- 120 a year, for the deck of a floating inspection robot.
- The part holds a clear window over a row of battery lamps and keeps it tight.
- Datum: centre of the lamp slot, on the deck's surface. The slot is 5 mm in x and 26 mm in y.
- Window: polycarbonate, 14 × 37 × 1.5 mm, corners of 2 mm, without holes. It needs freedom to expand.
- Under it lies an O-ring of 2 mm cord in a groove 1.5 mm deep, on a 10.4 × 33 mm path.
- The deck has M2 threads, 3.8 mm deep, at x = ±9.5 and y = −21, 0 and 21.
- A hatch edge lies at x = −19 and the deck's edge at x = 18. Flush screw heads, 6.7 mm wide, at (13, 28), (13, −32) and (−16, 30) must stay free.
- Pressure from inside: 0.5 bar, 0.8 at most. Dirty water outside.

The frame must squeeze the O-ring by a fixed amount without clamping the polycarbonate hard. So it seats metal to metal on the deck, and a rebate 1.6 mm deep takes the 1.5 mm pane. The cord is left 1.6 mm of height, a squeeze of 20 percent, however hard the screws are turned.

The rebate is 15 × 38 mm, which gives the pane 0.5 mm of play all round. The sight opening of 8 × 30 mm shows the whole slot and leaves a lip about 3 mm wide over the pane. Its upper edge is chamfered.

At 24 × 48 × 3 mm the frame clears the hatch and the deck's screws. Six 2.2 mm holes match the threads.

It is milled from 6061 flat bar, with seat and rebate cut in one set-up, since the step between them sets the squeeze. It is then anodised.

The model, in OpenSCAD:

```openscad
// Gauge frame.

$fn = 96;
eps = 0.01;

SIDES = [-1, 1];  // left, right
DECK_CHAMFER = 0.8;
GAUGE_L = 24;
GAUGE_W = 48;
GAUGE_T = 3;
GAUGE_SCREWS = [for (a = SIDES, b = [-1, 0, 1]) [a * 9.5, b * 21]];
GAUGE_SCREW_D = 2.2;
GAUGE_SIGHT = [8, 30, 3];  // length, width, corner radius
PANE = [14, 37, 2];        // length, width, corner radius
PANE_PLAY = 0.5;
REBATE_DEPTH = 1.6;

// A rounded rectangle from [length, width, radius], grown by a margin all round.
module rounded(size, margin = 0) {
    offset(r = size[2] + margin)
        square([size[0] - 2 * size[2], size[1] - 2 * size[2]], center = true);
}

module sight() {
    translate([0, 0, -eps])
        linear_extrude(GAUGE_T + 2 * eps)
            rounded(GAUGE_SIGHT);

    // chamfer around the top of the opening
    hull() {
        translate([0, 0, GAUGE_T - DECK_CHAMFER])
            linear_extrude(eps)
                rounded(GAUGE_SIGHT);
        translate([0, 0, GAUGE_T])
            linear_extrude(eps)
                rounded(GAUGE_SIGHT, DECK_CHAMFER);
    }
}

module gauge_frame_blank() {
    difference() {
        linear_extrude(GAUGE_T)
            rounded([GAUGE_L, GAUGE_W, 3]);
        sight();
        translate([0, 0, -eps])
            linear_extrude(REBATE_DEPTH + eps)
                rounded(PANE, PANE_PLAY);
    }
}

module gauge_frame_holes() {
    for (spot = GAUGE_SCREWS)
        translate([spot[0], spot[1], -eps])
            cylinder(d = GAUGE_SCREW_D, h = GAUGE_T + 2 * eps);
}

difference() {
    gauge_frame_blank();
    gauge_frame_holes();
}
```
